- Roll control surface of a survey drone's left wing, moving 22 degrees up and 28 down.
- Length 380. Datum: its inner end and the hinge line, which lies on the chord plane.
- It continues a symmetric wing section: 15.2 thick at the hinge line and 67 from there to the trailing edge at the inner end; 10.0 and 47 at the outer end.
- Three hinges at 30, 200 and 345. Each has a knuckle 5 wide and 4 across, and a peg 3 across that reaches 20 aft.
- A control horn at 135 enters from below: a blade 2 thick, 5 to 21 aft, standing on a flange 12 wide that seats 4 below the chord plane. A ball link beside it needs room to 8.5 outboard.
- Air moment about the hinge: 0.11 N m.
- 500 a year, outdoors.

The gap to the wing should stay small through 50 degrees of travel, so the nose is a half circle about the hinge line, with a radius of half the local thickness. It turns without moving toward the wing.

At 0.11 N m the surface can be solid foam. I steam-mould it in one piece, parted on the chord plane, with a trailing edge 3 mm thick, which the beads still fill.

Three notches, 6 mm wide, clear the knuckles. The horn gets a 2 mm slot that runs 1 mm past the chord plane, and a flat seat for its flange, which spreads the servo's push over the foam. Beside it a pocket clears the ball link. The peg holes run along the chord, so they are drilled after moulding.

The part in CadQuery (millimetres):

```python
"""Left aileron.

x runs outboard from the aircraft's middle, y aft from the wing's leading edge, z up from the chord plane.
The inner end lies at x = 640 and the hinge line at y = 215, z = 0.
"""

import math
import cadquery as cq

GAP = 0.2  # glue gap round what is let into foam
SPAN = 2100
CHORD = 290
THICK = 29
EDGE_T = 3  # trailing edges are as thin as foam fills
BOOM_X = 486
BOOM_W = 20
RIB_H = 6
OUTER_X = (BOOM_X + BOOM_W / 2 + RIB_H, SPAN / 2)
OUTER = [(OUTER_X[0], 0, CHORD, THICK), (OUTER_X[1], 0, 260, 20)]
AILERON_Y, AILERON_X, AILERON_HINGES, AILERON_HORN = 215, (640, 1020), (670, 840, 985), 775  # its inner rear corner lies 15 outside the disc of the lift rotor behind the wing
HINGE_PEG_D = 3
HINGE_PEG_L = 20
KNUCKLE_D = 4
KNUCKLE_W = 5
LEVER_T = 2
HORN_SEAT = -4
HORN_Y = (5, 21)
HORN_FLANGE_W = 12
COVER_T = 1.5
FAIRING_X = (-7, 10)
LINKAGE_X = (FAIRING_X[0] + COVER_T, FAIRING_X[1] - COVER_T)


def slab(x, y, z):
    """A block between two limits on each axis."""
    return cq.Workplane("XY", origin=(x[0], y[0], z[0])).box(x[1] - x[0], y[1] - y[0], z[1] - z[0], centered=False)


def about(middle, size):
    return middle - size / 2, middle + size / 2


def station(stations, x):
    """Leading edge, chord and thickness at x."""
    root, tip = stations
    return [a + (b - a) * (x - root[0]) / (tip[0] - root[0]) for a, b in zip(root[1:], tip[1:])]


def ordinate(y, edge, chord, thick):
    """Half thickness of the symmetric NACA four-digit aerofoil at y."""
    s = max((y - edge) / chord, 0)
    return 5 * (thick - 0.3 * EDGE_T) * (0.2969 * math.sqrt(s) - 0.126 * s - 0.3516 * s ** 2 + 0.2843 * s ** 3 - 0.1036 * s ** 4) + s * EDGE_T / 2


def aerofoil_part(x, section, front, rear):
    """The outline at x between two places on the section's chord, with a half circle in front."""
    ys = [front + (rear - front) * (k / 8) ** 1.5 for k in range(9)]
    top, bottom = ([(y, way * ordinate(y, *section)) for y in ys] for way in (1, -1))
    return (
        cq.Workplane("YZ", origin=(x, 0, 0))
        .moveTo(*bottom[0])
        .threePointArc((front - ordinate(front, *section), 0), top[0])
        .spline(top[1:], parameters=list(range(9)), includeCurrent=True)
        .lineTo(*bottom[-1])
        .spline(bottom[-2::-1], parameters=list(range(9)), includeCurrent=True)
        .wire()
        .val()
    )


def control_surface(stations, hinge_y, span, hinges, horn):
    """Round-nosed about its hinge line, with notches for the hinges and the ball link, and a slot and seat for the horn."""
    sections = [(x, station(stations, x)) for x in span]
    wires = [aerofoil_part(x, section, hinge_y, section[0] + section[1]) for x, section in sections]
    surface = cq.Workplane(obj=cq.Solid.makeLoft(wires, True))
    for x in hinges:
        surface = surface.cut(slab(about(x, KNUCKLE_W + 1), (hinge_y - THICK, hinge_y + KNUCKLE_D), (-THICK, THICK)))
    y = [hinge_y + v for v in HORN_Y]
    return (
        surface
        .cut(slab(about(horn, LEVER_T), y, (-THICK, 1)))
        .cut(slab(about(horn, HORN_FLANGE_W + 2 * GAP), (hinge_y - THICK, y[1] + GAP), (-THICK, HORN_SEAT)))
        .cut(slab((horn, horn + LINKAGE_X[1]), (hinge_y - THICK, y[0]), (-THICK, HORN_SEAT)))
    )


def surface_holes(hinge_y, hinges):
    return (
        cq.Workplane("XZ", origin=(0, hinge_y + KNUCKLE_D, 0))
        .pushPoints([(x, 0) for x in hinges])
        .circle(HINGE_PEG_D / 2)
        .extrude(-(HINGE_PEG_L - KNUCKLE_D + 0.5))
    )


blank = control_surface(OUTER, AILERON_Y, AILERON_X, AILERON_HINGES, AILERON_HORN)
holes = surface_holes(AILERON_Y, AILERON_HINGES)

result = blank.cut(holes)
```
